- Holds a fibre ferrule against a plastic lens block with a steady light push, about 2 to 7 N, through heat and vibration. Datum: the face where they meet; fibres leave rearward.
- Ferrule: back face at 8.0 mm, 7.0 wide and 3.0 high there. A rubber boot, 3.4 x 1.2, sticks out of its middle by 1.5.
- Lens block: 9.6 wide. Each side has a barb, 0.5 proud and 1.6 high, level with the fibres. Its square face is 1.9 ahead of the datum, and it slopes away rearward.
- The fibres are already fixed to a long cable, so nothing can be threaded over them.
- Room: 11.5 wide; 2.2 to one side of the fibres' plane, 4.6 to the other behind the ferrule.
- Fitted by hand without tools. 100,000 a year, at up to 70 °C.

Since the fibres can't be threaded, the back is a fork: 3.7 mm wide, open at one edge, so it drops over the 3.4 mm boot. A yoke reaching 4.0 mm to the roomier side closes the fork.

The clip is 301 spring steel, 0.12 mm thick, stamped in a progressive die. Two arms run forward along the lens block, and their windows snap over the barbs and bear on the square faces.

The back is also the spring. On the free clip its ends stand 0.26 mm behind the ferrule's back face, and the arms can come forward by about 0.4 mm before the back lies flat. From its back to the windows' bearing edges the free clip measures 9.65 mm, 0.25 mm less than the 8.0 + 1.9 mm that it spans. At the full 9.9 mm it would have no slack but push with 0 N. So seated, the arms are held 0.25 mm forward, and the other 0.15 mm lets the windows click over. At roughly 18 N/mm I estimate 4.5 N, to be tested, since small errors in length change it. The bends' inner radius, 0.75 mm, is six thicknesses, which hard strip needs to bend without cracking.

CAD program (FreeCAD, mm):

```python
"""Ferrule clip. z = 0 is the fibres' plane, with the roomier side toward -z. x runs forward, and the brief's datum is at x = -26.5.
It drops over the fibres, its windows snap over the barbs, and its bowed back presses the ferrule home with about 4.5 N. It is drawn free; seated, its arms are held 0.25 mm further forward."""

import FreeCAD as App
import Part
from FreeCAD import Vector

EDGE_R = 0.3
FIT = 0.05
PLAY = 0.1
CLEAR = 0.15
MT_L = 8
MT_BOOT_W = 3.4
MT_BOOT_H = 1.2
LENS_FACE = -26.5
LENS_W = 9.6
BARB_X = -24.6
BARB_L = 1.4
BARB_H = 1.6
CLIP_CATCH = BARB_X - 0.25  # the windows' bearing edges, short of the barbs' faces so that the seated clip presses
CLIP_T, CLIP_R, CLIP_H, CLIP_END, CLIP_FOOT, CLIP_BOW = 0.12, 0.75, 3.2, CLIP_CATCH + 1.2, 2.4, 0.4
FORK_W, FORK_ROOT, YOKE_W, YOKE_END = MT_BOOT_W + 2 * CLEAR, -MT_BOOT_H / 2 - CLEAR, 7.6, -4  # the clip's back is a fork round the boot
CLIP_X, CLIP_Y = LENS_FACE - MT_L - CLIP_T / 2, LENS_W / 2 + CLIP_T / 2 + FIT
# the arms run on past CLIP_END, where the side profile trims them
CLIP_PATH = [(CLIP_END + LENS_W, CLIP_Y), (CLIP_X - CLIP_BOW, CLIP_Y), (CLIP_X, CLIP_FOOT)]
CLIP_WINDOW = (CLIP_CATCH - BARB_L - 2 * PLAY, CLIP_CATCH, -BARB_H / 2 - FIT, BARB_H / 2 + FIT)

X, Y, Z = Vector(1, 0, 0), Vector(0, 1, 0), Vector(0, 0, 1)


def block(x0, x1, y0, y1, z0, z1):
    """A box between limits."""
    return Part.makeBox(x1 - x0, y1 - y0, z1 - z0, Vector(x0, y0, z0))


def rounded(solid, radius, axis):
    """The solid with its edges along the axis rounded."""
    edges = [e for e in solid.Edges if abs(e.tangentAt(e.FirstParameter).dot(axis)) > 0.999]
    return solid.makeFillet(radius, edges)


def strip(path, thickness, radius, height):
    """A strip that is bent along its closed middle line, height to each side of the plane."""
    points = [Vector(x, y, -height) for x, y in path]
    outline = Part.Face(Part.makePolygon(points + points[:1]))
    core = rounded(outline.extrude(Z * (2 * height)), radius + thickness / 2, Z)
    middle = min(core.Faces, key=lambda f: f.CenterOfMass.z).OuterWire
    outer, inner = (
        Part.Face(middle.makeOffset2D(d)).extrude(Z * (2 * height))
        for d in (thickness / 2, -thickness / 2)
    )
    return outer.cut(inner)


reach = CLIP_END - CLIP_X
back = (CLIP_X - reach, CLIP_X + reach)
yoke = rounded(block(*back, -YOKE_W / 2, YOKE_W / 2, YOKE_END, 0), CLIP_T / 2, X)
fork = rounded(block(*back, -FORK_W / 2, FORK_W / 2, FORK_ROOT, CLIP_H), EDGE_R, X)
profile = block(*back, -LENS_W, LENS_W, -CLIP_H / 2, CLIP_H / 2).fuse(yoke).cut(fork)

x0, x1, z0, z1 = CLIP_WINDOW
windows = rounded(block(x0, x1, -LENS_W, LENS_W, z0, z1), CLIP_T / 2, Y)

clip = (
    strip(CLIP_PATH + [(x, -y) for x, y in reversed(CLIP_PATH)], CLIP_T, CLIP_R, -YOKE_END)
    .cut(windows)
    .common(profile)
    .removeSplitter()
)

result = clip
Part.show(result)
```
